- Houses and aligns a greased worm drive, 2,000 a year.
- Datum: crankshaft axis z, to the left; x toward the motor, y up; wheel centred on z = 0.
- Wheel: 105 across, 14 wide.
- Crankshaft bearing: 32 x 9, pressed in, z = -26 to -17.
- Worm: 17.8 across, axis along x at y = -57.5. Its tip bush, 12 x 8, is pressed in from x = -35; its bearing, 26 x 8, from x = 38, is held by a circlip.
- Motor: face at x = 62, pilot 28, M5 screws at z = ±24.
- Lid: lands at z = 15.5 on three M5 screws, at radius 63.5 and 90, 210 and 330 degrees. Its spigot is 111 across; a 1 mm gasket is squeezed to 0.8.
- Mounting: face at z = -20, M6 at x = ±16, y = -30 and -80, on a steel post that ends at y = -21. Case, motor and cranks are earthed through this face, so it stays bare.
- Loads: along the worm, either way, 280 N from the drive and up to 870 N when someone leans on a pedal; 2.0 kN across the crankshaft bearing.
- Room: z = ±47.

The mesh depends on the distance between two crossed axes, so one piece holds the worm's seats and one crankshaft bearing. It is die cast in A380, which suits 2,000 a year and gives thin walls, bosses and ribs in one shot.

The wheel's room opens to the left and the main core draws that way. One slide forms the worm's tunnel. Its steps grow toward the motor, from the 12 mm bush to the 26 mm bearing and the 28 mm pilot, so the slide can leave, and the worm with its bearing goes in from the same end.

Walls are 3 mm, and up to 4 round the wheel, where stock and draft add to them. Five ribs run from the crankshaft's bearing boss to the rim, since that seat takes the 2.0 kN. Seats and the faces for lid, gasket and motor are cast with stock and then machined; the mounting face stays as cast. The bearing seat is 31.98, for a press fit; the worm bearing's is 26.02, so that it slides in.

The lid lands metal to metal on three lugs. The rim lies 0.8 lower, which sets the gasket's squeeze whatever the screw torque. The two upper mounting holes run through the floor into the grease, so their screws go in with thread locker, which seals them.

The model, in CadQuery:

```python
"""Gear case."""

import math
import cadquery as cq

SIDES = (1, -1)


def sin(degrees):
    return math.sin(math.radians(degrees))


def cos(degrees):
    return math.cos(math.radians(degrees))


def tan(degrees):
    return math.tan(math.radians(degrees))


CENTRES = 57.5
WORM_TIP = -35
THRUST_Z = 38
MOTOR_FACE = 62
MOTOR_PILOT = 28
MOTOR_BOLTS = 48
CASE_R, CASE_WALL, CASE_BACK, LID_FACE, CASE_MOUNT, STOCK = 58.5, 3, -12, 15.5, -20, 0.5
TUNNEL_D, TUNNEL_BORE, FLANGE_T, FLANGE_HALF = 25, 19.4, 6.5, 31
CASE_BOLTS = [(s * 16, y) for y in (-30, -80) for s in SIDES]
LID_BOLT_R = 63.5
LID_ANGLES = (90, 210, 330)
LUG_D = 11
PILOT_D = 111
GASKET_ROOM = 0.8
CASE_RIM = LID_FACE - GASKET_ROOM
RIM_R = CASE_R + 0.9
MAIN_BEARING, THRUST_BEARING = (15, 20.4, 32, 9), (10, 15.1, 26, 8)  # 6002 and 6000: bore, inner ring, outside, width
TIP_BUSH = (8, 12, 8)  # bore, outside, length
THRUST_SEAT, THRUST_END, TIP_MOUTH = THRUST_BEARING[2] + 0.02, THRUST_Z + THRUST_BEARING[3], WORM_TIP + TIP_BUSH[2]
BEARING_GRIP = 0.01  # press fit, on the radius: N7
BEARING_Z = 17
BEARING_BOSS_D = 38
BEARING_LIP_D = 25
SEAT_Z = BEARING_Z + MAIN_BEARING[3]
BORE_CLIP_SLOT = 1.3  # DIN 472, 26 x 1.2


def outline(points):
    """A flat face through corners (x, y) or (x, y, radius)."""
    corners = [p[:2] for p in points]
    face = cq.Sketch().polygon(corners + corners[:1])
    for p in points:
        if len(p) > 2:
            corner = cq.selectors.NearestToPointSelector((p[0], p[1], 0))
            face = face.reset().vertices(corner).fillet(p[2])
    return face.reset()


def lathe(*points):
    """Half a section (radius, z), revolved about Z."""
    return cq.Workplane("XZ").placeSketch(outline(points)).revolve(360, (0, 0, 0), (0, 1, 0))


def peg(x, y, z0, z1, d0, d1=None):
    """A round boss or pin along Z, d0 across at z0 and d1 at z1."""
    return lathe((0, z0), (d0 / 2, z0), ((d1 or d0) / 2, z1), (0, z1)).translate((x, y, 0))


def block(x0, x1, y0, y1, z0, z1, draft=0):
    """A box whose sides lean in from z0 to z1 by the draft."""
    lean = abs(z1 - z0) * tan(draft)
    base = cq.Workplane("XY", origin=((x0 + x1) / 2, (y0 + y1) / 2, z0)).rect(x1 - x0, y1 - y0)
    if not draft:
        return base.extrude(z1 - z0)
    return base.workplane(offset=z1 - z0).rect(x1 - x0 - 2 * lean, y1 - y0 - 2 * lean).loft(ruled=True)


INTERNAL_CIRCLIP_GROOVE = 27.2  # groove diameter
WORM_AXIS = cq.Location((0, -CENTRES, 0), (0, 1, 0), 90)  # z along the worm, toward the motor
LID_BOLTS = [(LID_BOLT_R * cos(a), LID_BOLT_R * sin(a)) for a in LID_ANGLES]
BOSS_END = SEAT_Z + 2.6


def rib(angle, foot, top):
    """A rib from the bearing boss out to the case's rim."""

    def end(z):
        crest = 1.5 - abs(z - foot) * tan(3)
        return [(-1.5, foot), (1.5, foot), (crest, z), (-crest, z)]

    near, far = BEARING_BOSS_D / 2 - 1, CASE_R - 5
    return (
        cq.Workplane("YZ", origin=(near, 0, 0))
        .polyline(end(top)).close()
        .workplane(offset=far - near)
        .polyline(end(foot + math.copysign(1, top))).close()
        .loft(ruled=True)
        .rotate((0, 0, 0), (0, 0, 1), angle)
    )


def case_room():
    """The wheel's room and the cored bearing seat."""
    inner, seat, floor = CASE_R - CASE_WALL - STOCK, MAIN_BEARING[2] / 2 - 0.3, CASE_BACK + CASE_WALL
    return lathe(
        (0, LID_FACE + 1), (inner, LID_FACE + 1), (inner - 0.9, floor, 1.5), (seat, floor, 1), (seat - 0.6, STOCK - SEAT_Z, 0.8),
        (BEARING_LIP_D / 2, STOCK - SEAT_Z), (BEARING_LIP_D / 2 - 0.2, -BOSS_END), (0, -BOSS_END))


def tunnel_core():
    """The worm's tunnel as it is cast."""
    bush, bore, seat, floor = TIP_BUSH[1] / 2, TUNNEL_BORE / 2, THRUST_SEAT / 2, WORM_TIP + STOCK
    return lathe(
        (0, WORM_TIP - 2), (bush - 1.8, WORM_TIP - 2), (bush - 1.6, floor), (bush - 0.5, floor), (bush - 0.3, TIP_MOUTH), (bush + 0.7, TIP_MOUTH + 1), (bore, TIP_MOUTH + 1, 1),
        (bore + 1.2, THRUST_Z + STOCK), (seat - 0.5, THRUST_Z + STOCK), (seat - 0.25, THRUST_END + 3), (seat + 0.4, THRUST_END + 4.5), (MOTOR_PILOT / 2 - 0.3, MOTOR_FACE + 2), (0, MOTOR_FACE + 2),
    ).val().moved(WORM_AXIS)


def case_casting():
    boss, tunnel, top = BEARING_BOSS_D / 2, TUNNEL_D / 2, LID_FACE + STOCK
    nose, barrel = TIP_BUSH[1] / 2 + CASE_WALL, THRUST_BEARING[2] / 2 + CASE_WALL
    case = lathe((0, top), (CASE_R - 0.4, top), (CASE_R, 0), (CASE_R - 0.4, CASE_BACK, 3), (boss + 0.5, CASE_BACK, 2), (boss, -BOSS_END, 1.5), (0, -BOSS_END))
    case = case.union(lathe(
        (0, WORM_TIP - 5.5), (nose - 0.4, WORM_TIP - 4.8, 2), (nose, TIP_MOUTH - 3), (tunnel, TIP_MOUTH - 2, 2), (tunnel + 1.4, THRUST_Z - 5), (barrel + 0.3, THRUST_Z - 2.5),
        (barrel + 0.8, MOTOR_FACE - 1), (0, MOTOR_FACE - 1)).val().moved(WORM_AXIS))
    thick = FLANGE_T + 1.1
    for s in SIDES:  # the motor's flange
        case = case.union(
            cq.Workplane("XY", origin=(MOTOR_FACE + 1.1 - thick / 2, -CENTRES, 0))
            .rect(thick, 2 * 18)
            .workplane(offset=s * 9).rect(thick - 2 * 0.2, 2 * 17)
            .workplane(offset=s * (FLANGE_HALF - 9)).rect(thick - 2 * 0.7, 2 * 6)
            .loft(ruled=True)
        )
    for (x, y), angle in zip(LID_BOLTS, LID_ANGLES):
        case = case.union(peg(x, y, 0, top, LUG_D + 0.9, LUG_D))
        case = case.union(block(CASE_R - 2, LID_BOLT_R, -3.5, 3.5, 0, top, 1.5).rotate((0, 0, 0), (0, 0, 1), angle))
    for x, y in CASE_BOLTS:
        case = case.union(peg(x, y, CASE_MOUNT, CASE_BACK + 1 if y > -CENTRES else 0, 11, 12))
        if y < -CENTRES:
            case = case.union(block(x - 2.5, x + 2.5, y, -CENTRES, 0, CASE_MOUNT + 1, 2))
    for angle in (0, 45, 90, 135, 180):
        case = case.union(rib(angle, CASE_BACK + 0.5, -SEAT_Z))
    case = case.cut(case_room()).cut(tunnel_core())
    for x, y in LID_BOLTS:
        case = case.cut(peg(x, y, 0, top, 3.3, 3.9))
    for x, y in CASE_BOLTS:
        case = case.cut(peg(x, y, CASE_MOUNT, CASE_BACK + CASE_WALL if y > -CENTRES else 0, 4.7, 4))
    return case


seat = MAIN_BEARING[2] / 2 - BEARING_GRIP
case = case_casting()
case = case.cut(
    block(-LID_BOLT_R - 10, LID_BOLT_R + 10, -CASE_R - 1, LID_BOLT_R + 10, LID_FACE, LID_FACE + 1)
    .cut(block(THRUST_Z - 6, 90, -90, -CENTRES + 18, 0, 40))
)
case = case.cut(block(MOTOR_FACE, MOTOR_FACE + 5, -CENTRES - 19, -CENTRES + 19, -40, 40))
case = case.cut(lathe((0, LID_FACE + 1), (RIM_R, LID_FACE + 1), (RIM_R, CASE_RIM), (PILOT_D / 2 + 0.4, CASE_RIM), (PILOT_D / 2, CASE_RIM - 0.4), (PILOT_D / 2, CASE_RIM - 4), (0, CASE_RIM - 4)))
case = case.cut(lathe((0, 0), (seat, 0), (seat, -SEAT_Z), (0, -SEAT_Z)))
for hole in [peg(x, y, -1, LID_FACE, 5) for x, y in LID_BOLTS] + [peg(x, y, CASE_MOUNT, 0, 6) for x, y in CASE_BOLTS]:
    case = case.cut(hole)
along = [peg(0, 0, WORM_TIP, 0, TIP_BUSH[1] - 0.2), peg(0, 0, WORM_TIP + STOCK, 0, TIP_BUSH[1] - 2 * BEARING_GRIP)]
along += [peg(0, 0, THRUST_Z, MOTOR_FACE, THRUST_SEAT), peg(0, 0, THRUST_END, THRUST_END + BORE_CLIP_SLOT, INTERNAL_CIRCLIP_GROOVE)]
along += [peg(0, 0, MOTOR_FACE - 3, MOTOR_FACE, MOTOR_PILOT), *(peg(s * MOTOR_BOLTS / 2, 0, MOTOR_FACE - FLANGE_T - 1, MOTOR_FACE, 5) for s in SIDES)]
for hole in along:
    case = case.cut(hole.val().moved(WORM_AXIS))

result = case
```
